The suction fan of a robot vacuum blows out through a small snout, some way from the vent in the robot's round side wall. A piece is needed to join them, so that the exhaust neither whistles nor stirs up heat and dust inside. Datum: the middle of the snout's end face; distances run outward, forward and up.

- Snout: 21.8 × 15.8 mm outside, the long side level.
- Vent: a field of holes about 54 mm long and 26 mm high, its middle 7 mm forward of the snout.
- The wall's inside is a cylinder of radius 166.8 mm. Its upright axis lies 137 mm inward and 61 mm forward of the datum. The piece must not touch the wall.
- Clean, warm air from a 35 W fan; little pressure.
- It is carried by the snout alone.
- 100,000 a year.

Little force acts here, so a light ABS moulding with a 1.6 mm wall, 1.2 mm on the forward side because it leans, will do, glued to the snout by a socket 3 mm deep with a bore of 22 × 16 mm.

From there the duct widens in height and length and leans forward, since the vent's middle lies 7 mm ahead. The spreading slows the air before it meets the holes, and that keeps the noise down.

The far end is cut to a cylinder of radius 165.8 mm about the robot's axis. It thus follows the wall with a gap of 1 mm, close enough to lead the air out and wide enough never to rattle. A plain socket would not secure that gap: its play of 0.1 mm all round would let the mouth's forward edge swing by over 2 mm. A rim at the socket's bottom, 1 mm wide and 1 mm thick, therefore meets the snout's end and squares the duct on it. The duct is pressed home until the glue has set, and needs no jig; even 0.1 mm of dirt under one side of the snout then moves that edge by less than 0.3 mm. The rim leaves 20 × 14 mm open, so it hides behind the snout's 1.3 mm wall and does not pinch the air. Because the wall curves away, the forward side is about 27 mm long and the rear side only 12. The mouth covers some 47 mm of the vent's 54; the rearmost holes take what slips past the edge. The duct narrows steadily from the mouth to the rim, so its core draws straight out; a short core on the mould's other half forms the socket.

The part in CadQuery (millimetres):

```python
"""Exhaust duct. It spreads the fan's air behind the vent; from the middle of the snout's end face, x runs to the rear, y up and z outward"""

import cadquery as cq

SKIN = 1.6  # wall of the small mouldings
BODY_R = 169.4
SNOUT_Y = 61
SNOUT_SIZE = (22, 16)
SNOUT_END = 137
STOP = 1  # width and thickness of the rim that meets the snout's end


def oblong(size, r, grow=0):
    """A rectangle about the origin with round corners."""
    return cq.Sketch().rect(size[0] + 2 * grow, size[1] + 2 * grow).vertices().fillet(r + grow).reset()


def exhaust_body(grow):
    wide, high = SNOUT_SIZE
    snout = oblong(SNOUT_SIZE, 2, grow)
    mouth = oblong((wide + 26, high + 12), 2, grow).moved(cq.Location(cq.Vector(-11, 0, 27)))
    flare = cq.Workplane("XY").placeSketch(snout, mouth).loft(ruled=True)
    return cq.Workplane("XY").placeSketch(snout).extrude(-3).union(flare)


# it squares the duct on the snout
stop = (
    cq.Workplane("XY")
    .placeSketch(oblong(SNOUT_SIZE, 2, 3))
    .extrude(STOP)
    .cut(cq.Workplane("XY").placeSketch(oblong(SNOUT_SIZE, 2, -STOP)).extrude(STOP))
)

# the mouth follows the wall
wall = cq.Workplane("XZ", origin=(-SNOUT_Y, 30, -SNOUT_END)).circle(BODY_R - 3.6).extrude(60)

duct = exhaust_body(SKIN).cut(exhaust_body(0).cut(stop)).intersect(wall)

result = duct
```
